A toy robot's right boot is made in two halves that close round the end of the leg. This is the half that faces the other foot. Datum: ankle axis at the joint between the halves; x toward the other foot, y back, z up, in mm.
- The outer half has a 4.9 pivot on the ankle axis, ending at x = 2, and a 3.8 spigot at y = −13.2, z = −11.4, ending at x = 0.8. Both have holes for 2 × 6 thread-forming screws (heads 3.8 × 1.7), driven from this side.
- The leg's disc is 16.2 across and 6.6 wide; its hub, 8 across, has its face at x = 2. A rubber ring on the far side pushes it this way with about 50 N, and it must turn smoothly.
- The sole is at z = −17. Weight low down helps the robot stand.
- 70 N pull on the boot.
- 200,000 a year.

Like any ballast that must also be a precise shell, this suits die-cast zinc. Walls are about 0.9 mm, and the half pulls straight off the seam, all but the bars of the shin grille. These stand upright and 0.3 mm proud, so the grooves between them would lock in a die that opens sideways. The die needs a small slide there, drawn straight forward.

The ring's 50 N has to land somewhere flat. A boss 7.6 mm across reaches from the wall to x = 2 and gives the leg's hub its thrust face. The pivot's end meets the same face, so the ankle screw clamps metal on metal and can't pinch the leg.

Both screw heads sink into 4.1 mm wells with 1.2 mm of zinc under them, and they face the other foot, where they are least seen. The toe screw runs in a 6.4 mm tower with a 4.0 mm socket for the spigot, which lines up the halves. A rib ties this tower to the sole.

The slot for the disc has 0.15 mm of side clearance, so on this side only the hub rubs. The shin grille, toe plates and side groove are cast in.

CAD program (FreeCAD, mm):

```python
"""Right boot inner."""

import math
import FreeCAD as App
import Part
from FreeCAD import Vector

DRAFT = 1
DIE_DRAFT = 2
PLAY = 0.1  # a side, on seats and pilots
ANKLE_Z = 17
SHELL_SCREW = (2, 6)
BOSS, TOWER, SCREW_WELL, SPIGOT, SCREW_FLOOR = 4.2, 6.4, 4.1, 0.8, 1.2
ZINC_WALL = 0.9
DISC_R = 8.1
DISC_W = 6.6
DISC_HUB = 4
THRUST_D = 7.6
SOLE = -ANKLE_Z
SHIN = (((-5.5, SOLE + 0.2, 0.8, 0.3), (-13.9, -3.4, 0.8, 2.4), (-9.5, 5.2, 1.5, 2), (9.2, 1.4, 1.2, 4.4), (9.2, SOLE + 0.2, 1.5, 1.2)), 10.1, 0.09, 3.2)
INSTEP = (((-22.5, SOLE + 0.4, 1, 0.3), (-22.5, -6.4, 1, 4), (-17.6, -5.7, 6, 4), (-11, -1.6, 1, 0.3), (-1, -1.6, 1, 0.3), (-1, SOLE + 0.4, 1, 1.2)), 9.7, 0.09, 3)
TOE = (((-25, SOLE, 1.5, 4.4), (-26, -9.4, 5, 4.4), (-22.2, -5.4, 3, 4.2), (-19.6, -5.3, 0.5, 0.3), (-12, SOLE, 0.6, 1.2)), 10.05, 0.09, 2.8)
TOE_PLATES = ((6.6, -20.2, SOLE + 1, 0.3), (5.2, -20.9, -11.4, 0.6), (4.3, -21.2, -10.8, 0.8))  # half width, back edge, lower edge, proud
TOE_RIBS, TOE_RIB = (-13.3, -14.6), (4, 0.6, 0.5)  # z, then half width, height and proud
WELT = (((-13.5, SOLE + 0.3, 0.3, 0.3), (-13.5, SOLE + 2.6, 0.3, 0.3), (-4, SOLE + 2.6, 0.3, 0.3), (-4, SOLE + 0.3, 0.3, 1.1)), 9.95, 0.09, 3.4)  # strip under the instep
SHIN_SEAM, SEAM_GROOVE = ((0.2, -7.2), (-0.2, -0.4), (-7.4, 2.4)), (0.6, 0.25)  # y, z from heel to shin, then width and depth
HEEL = (((4.5, SOLE, 0.6, 0.3), (0.5, -11.5, 2, 0.3), (0.5, -7.5, 0.6, 0.3), (9.6, -7.5, 0.8, 4.4), (9.6, SOLE, 1.5, 1.2)), 10.5, 0.09, 3.2)
TOE_ROOM = (((-24.1, SOLE + 1.25, 1, 3.8), (-25.1, -9.6, 4, 3.9), (-21.7, -6.8, 3, 3.7), (-17.2, -6.6, 6, 3.6), (-10.5, -2.8, 1, 2), (-3, -2.8, 1, 0.3), (-3, SOLE + 1.25, 1, 0.8)), 8.8, 0.09, 3)
SHIN_ROOM = (((-4.6, SOLE + 1.15, 0.6, 0.3), (-12.8, -3.3, 0.8, 2), (-8.9, 4.2, 1, 1.7), (8.3, 0.6, 1.2, 4), (8.35, SOLE + 1.15, 1, 0.8)), 9.2, 0.09, 3.2)
CHEEK_R, CHEEK_X, CHEEK_FLAT = 8, 7.3, 5.2
SLOT_HALF, SLOT_R = DISC_W / 2 + 0.15, DISC_R + 0.25
GRILLE_AT, GRILLE_SLOPE, GRILLE_CROWN = (-11.6, 1), 27, 32
GRILLE_FRAME, GRILLE_FIELD = (7.6, 6.4, 0.5), (6.5, 4, 0.8)  # half width, height, proud
GRILLE_BARS, GRILLE_BAR_PITCH, GRILLE_BAR, PLATE_BEVEL = 4, 1.55, 0.3, 0.25
TOE_SCREW = (-13.2, -11.4)
BOOT_SCREWS = ((DISC_HUB / 2 + SCREW_FLOOR, 0, 0), (SPIGOT + SCREW_FLOOR, *TOE_SCREW))  # under their heads


def tan(angle):
    return math.tan(math.radians(angle))


def sin(angle):
    return math.sin(math.radians(angle))


def cos(angle):
    return math.cos(math.radians(angle))


def superellipse(angle, full):
    """The point at that angle on a unit curve between a circle (full = 2) and a square."""
    reach = (abs(cos(angle)) ** full + abs(sin(angle)) ** full) ** (-1 / full)
    return reach * cos(angle), reach * sin(angle)


def cushion(form, grow=0, wider=0):
    """Half of a padded slab, lofted from just behind the seam plane x = 0 to its flat side."""
    corners, width, taper, full = form
    sections = []
    for angle in range(-8, 83, 9):
        keep, out = superellipse(angle, full)
        lines = []
        for (y, z, _, roll), (y1, z1, *_) in zip(corners, corners[1:] + corners[:1]):
            inward = Vector(z1 - z, y - y1, 0).normalize()
            lines.append((inward, inward.dot(Vector(y, z, 0)) - grow + roll * (1 - keep) + out * width * tan(DRAFT)))
        points = []
        for (a, p), (b, q) in zip(lines[-1:] + lines[:-1], lines):
            turn = a.cross(b).z
            y, z = (p * b.y - q * a.y) / turn, (q * a.x - p * b.x) / turn
            points.append(Vector(out * (width + wider - taper * (z - SOLE)), y, z))
        edges, ends = [], []
        for before, at, after, corner in zip(points[-1:] + points[:-1], points, points[1:] + points[:1], corners):
            a, b = (before - at).normalize(), (after - at).normalize()
            half = math.degrees(a.getAngle(b)) / 2
            run = min((corner[2] + grow) / tan(half), 0.45 * (before - at).Length, 0.45 * (after - at).Length)
            ends.append((at + a * run, at + (a + b).normalize() * (run * (1 - sin(half)) / cos(half)), at + b * run))
        for arc, following in zip(ends, ends[1:] + ends[:1]):
            edges += [Part.Arc(*arc).toShape(), Part.LineSegment(arc[2], following[0]).toShape()]
        sections.append(Part.Wire(edges))
    return Part.makeLoft(sections, True, False, False, 8)


def cone(at, way, d, length, draft=DRAFT):
    """A round boss or pin, d across at the point and opening along the way."""
    return Part.makeCone(d / 2, d / 2 + length * tan(draft), length, Vector(*at), Vector(*way))


def rib(x, z, wide, high, tip, root, draft=DRAFT):
    """A drafted block along y: wide by high at y = tip, and thicker at y = root."""
    more = (root - tip) * tan(draft)
    x0, x1, z0, z1 = x - wide / 2, x + wide / 2, z - high / 2, z + high / 2
    return Part.makeWedge(x0, tip, z0, z0 - more, x0 - more, x1, root, z1, z1 + more, x1 + more)


def screw_well(at, way, screw, floor, well=SCREW_WELL, deep=20):
    """The recess of a screw's head, open along the way, and the clearance hole through its floor."""
    r = screw[0] / 2 + PLAY
    hole = Part.makeCylinder(r, floor + 0.5, Vector(*at) - Vector(*way) * (floor + 0.5), Vector(*way))
    return hole.fuse(cone(at, way, well, deep))


GRILLE = App.Placement(Vector(0, *GRILLE_AT), App.Rotation(Vector(1, 0, 0), -GRILLE_SLOPE))  # z up the shin, -y out of it


def shin_grille():
    def plate(x0, x1, high, proud, bar=False):
        part = Part.makeCylinder(GRILLE_CROWN, high, Vector(0, GRILLE_CROWN - proud, -high / 2))
        part = part.common(Part.makeBox(x1 - x0, 3.6, 10, Vector(x0, -1.8, -5)))
        rim = [e for f in part.Faces if isinstance(f.Surface, Part.Cylinder) for e in f.Edges]
        if bar:
            rim = [e for e in rim if isinstance(e.Curve, Part.Line)]
        return part.makeChamfer(PLATE_BEVEL, rim)

    grille = plate(-1, *GRILLE_FRAME).fuse(plate(-1, *GRILLE_FIELD))
    high = GRILLE_FIELD[1] - 1.2
    window = Part.makeBox(20, 4, high, Vector(-10, -2, -high / 2))
    window = window.rotated(Vector(0, 0, 0), Vector(1, 0, 0), GRILLE_SLOPE).translated(Vector(0, -GRILLE_FIELD[2], 0))
    for k in range(GRILLE_BARS):
        bar = plate((k + 0.18) * GRILLE_BAR_PITCH, (k + 0.82) * GRILLE_BAR_PITCH, GRILLE_FIELD[1] + 1, GRILLE_FIELD[2] + GRILLE_BAR, bar=True)
        grille = grille.fuse(bar.common(window))
    return grille.removeSplitter().transformed(GRILLE.toMatrix())


def cheek(wall):
    """The dome beside the ankle disc."""
    r, x, flat = CHEEK_R - wall, CHEEK_X - wall, CHEEK_FLAT - wall / 2
    start, end = Vector(SLOT_HALF, 0, -r), Vector(x, 0, -flat)
    chord = end - start
    sagitta = 6 - math.sqrt(6 ** 2 - (chord.Length / 2) ** 2)
    crown = (start + end) * 0.5 + Vector(chord.z, 0, -chord.x).normalize() * sagitta
    outline = Part.makePolygon([end, Vector(x + 0.2, 0, 0), Vector(-1, 0, 0), Vector(-1, 0, -r - 0.1), start])
    profile = Part.Wire(outline.Edges + [Part.Arc(start, crown, end).toShape()])
    return Part.Face(profile).revolve(Vector(0, 0, 0), Vector(1, 0, 0), 360)


def ankle_slot():
    return Part.makeCone(SLOT_R + 0.1, SLOT_R, SLOT_HALF + 1, Vector(-1, 0, 0), Vector(1, 0, 0))


def toe_plate(half, back, low, proud):
    plate = cushion(TOE, proud).common(Part.makeBox(half + 0.5, 10, 15, Vector(-0.5, back - 10, low)))
    crown = [e for f in plate.Faces if isinstance(f.Surface, Part.BSplineSurface) for e in f.Edges]
    flanks = [e for f in plate.Faces if isinstance(f.Surface, Part.Plane) and f.CenterOfMass.x > -0.49 for e in f.Edges]
    return plate.makeChamfer(PLATE_BEVEL, [edge for edge in flanks if any(edge.isSame(e) for e in crown)])


def toe_ribs():
    half, high, proud = TOE_RIB
    ribs = [Part.makeBox(half + 0.5, 10, high, Vector(-0.5, TOE_PLATES[0][1] - 13, z - high / 2)) for z in TOE_RIBS]
    return Part.makeCompound(ribs).common(cushion(TOE, proud))


def shin_seam():
    """The groove in the boot's side, from the heel past the ankle to the top of the shin."""
    wide, deep = SEAM_GROOVE
    floor = Vector(boot_side(0) - deep, 0, 0)
    up, normal = Vector(-SHIN[2], 0, 1).normalize(), Vector(1, 0, SHIN[2]).normalize()
    points = [floor + Vector(0, y, 0) + up * z for y, z in SHIN_SEAM]
    runs = []
    for start, end in zip(points, points[1:]):
        along = (end - start).normalize() * (wide / 2)
        side = normal.cross(along)
        outline = Part.Wire([
            Part.LineSegment(start - side, end - side).toShape(),
            Part.Arc(end - side, end + along, end + side).toShape(),
            Part.LineSegment(end + side, start + side).toShape(),
            Part.Arc(start + side, start - along, start - side).toShape(),
        ])
        runs.append(Part.Face(outline).extrude(Vector(2, 0, 0)))
    return runs[0].fuse(runs[1])


def boot_shell():
    """What the inner and the outer half share, on the +x side of the seam."""
    shell = cushion(SHIN)
    for form in (INSTEP, TOE, HEEL, WELT):
        shell = shell.fuse(cushion(form))
    for plate in TOE_PLATES:
        shell = shell.fuse(toe_plate(*plate))
    for more in (toe_ribs(), cheek(0), shin_grille()):
        shell = shell.fuse(more)
    for cut in (cushion(TOE_ROOM), cushion(SHIN_ROOM), cheek(ZINC_WALL), ankle_slot(), shin_seam()):
        shell = shell.cut(cut)
    return shell.cut(Part.makeBox(20, 60, 60, Vector(-20, -40, -30)))


def ankle_boss(x, d):
    """From its face at x out to the wall."""
    return cone((x, 0, 0), (1, 0, 0), d, 8, DIE_DRAFT).common(cushion(SHIN_ROOM, 0.4, 0.4).fuse(cheek(0.4)))


def boot_side(z):
    """x of the shin's flat side."""
    return SHIN[1] - SHIN[2] * (z - SOLE)


def boot_wells():
    return [screw_well(at, (1, 0, 0), SHELL_SCREW, SCREW_FLOOR) for at in BOOT_SCREWS]


def make_right_boot_inner():
    casting = boot_shell()
    casting = casting.fuse(ankle_boss(DISC_HUB / 2, THRUST_D))
    casting = casting.fuse(cone((0, *TOE_SCREW), (1, 0, 0), TOWER, 8.7, DIE_DRAFT))
    foot = App.Placement(Vector(0, TOE_SCREW[0], SOLE + 2.1), App.Rotation(Vector(0, 0, 1), -90))
    casting = casting.fuse(rib(0, 0, 1.6, 2, 0, 8.9).transformed(foot.toMatrix()))  # ties the tower to the sole
    casting = casting.cut(cone((SPIGOT, *TOE_SCREW), (-1, 0, 0), BOSS - 0.4 + 2 * PLAY, 2, DIE_DRAFT))
    for well in boot_wells():
        casting = casting.cut(well)
    return casting.removeSplitter()


result = make_right_boot_inner()
Part.show(result)
```
